We need the lengthwise wires that carry the floor of a lift-out tool basket. Four per basket makes 12,000 a year.

The datum is the centre of the basket's rim, a rectangle of 4 mm steel wire. The axes of its two end bars are 323 mm either side of the datum. The floor has 32 cross wires of 2.5 mm, at a pitch of 19.5 mm and centred on the datum, with their axes 42 mm below the rim's; their ends rise to the rim's long sides. Your wire runs beneath them, touches every one, and rises at each end to the inner side of the rim. All contacts are resistance welded.

Tools and basket together weigh 58 N, spread over the floor, and the basket hangs by the rim's two end bars. The basket gets damp and is handled daily.

If the four wires alone carried the load, each would take 14.5 N between end bars 646 mm apart: 7.25 × (323 − 154) = 1,225 N mm, or 291 MPa in 3.5 mm wire. That is over the 235 MPa yield of S235 steel. But the cross wires tie in the rim's 4 mm side bars, which by their stiffness take nearly half, so 3.5 mm is enough.

The wire is bent in one plane on a wire bender, and powder coated with the finished basket. Steel welds readily to the rim and cross wires.

The outermost cross wires sit 302 mm from the centre, so the floor must stay straight to there. Ends rising at 75°, with bends of 5 mm radius on the centre line, keep it straight to 303 mm and still bring the tips against the rim's inner side. Each tip runs 1 mm past the point of contact, so the weld does not fall on the cut end. Cut square, the tip's inner edge would stand 0.4 mm above the top of the rim, and be sharp, where fingers close round the end bars. So both ends are rounded to a 0.5 mm radius, ahead of welding and coating. They still stand 0.3 mm above the rim, but without a sharp edge, and the rounding stops short of the weld.

The part in CadQuery (millimetres):

```python
"""Long wire. Its origin is the middle of its straight floor part, on the wire's axis, 44.96 mm below the rim's centre."""

from math import cos, radians, sin, tan
import cadquery as cq

RIM_D = 4
RIM_X = 323
CROSS_D = 2.5
LONG_D = 3.5
BASKET_H, WALL_ANGLE, WIRE_R, WIRE_LAP = 42, 75, 5, 1
SET_DOWN = 0.04
TIP_R = 0.5  # fingers close round the rim beside the cut ends


def basket_wall(rim, d, depth):
    """A wire that lies depth below the rim and laps its inner side."""
    a, apart = radians(WALL_ANGLE), (RIM_D + d) / 2 - SET_DOWN
    leg = (depth + apart * cos(a)) / sin(a)
    return rim - apart * sin(a) - leg * cos(a), leg + WIRE_LAP


LONG_DEPTH = BASKET_H + (CROSS_D + LONG_D) / 2 - SET_DOWN

half, leg = basket_wall(RIM_X, LONG_D, LONG_DEPTH)
a = radians(WALL_ANGLE)
cut = WIRE_R * tan(a / 2)
end_x, end_z = half + leg * cos(a), leg * sin(a)
bend_x, bend_z = half + cut * cos(a), cut * sin(a)

# the bent centre line
path = (
    cq.Workplane("XZ")
    .moveTo(-end_x, end_z)
    .lineTo(-bend_x, bend_z)
    .tangentArcPoint((-half + cut, 0), relative=False)
    .lineTo(half - cut, 0)
    .tangentArcPoint((bend_x, bend_z), relative=False)
    .lineTo(end_x, end_z)
    .wire()
)

across = cq.Plane(origin=(-end_x, 0, end_z), xDir=(0, 1, 0), normal=(cos(a), 0, -sin(a)))
wire = cq.Workplane(across).circle(LONG_D / 2).sweep(path)

# the two cut ends are its only flat faces
result = wire.faces("%PLANE").edges().fillet(TIP_R)
```
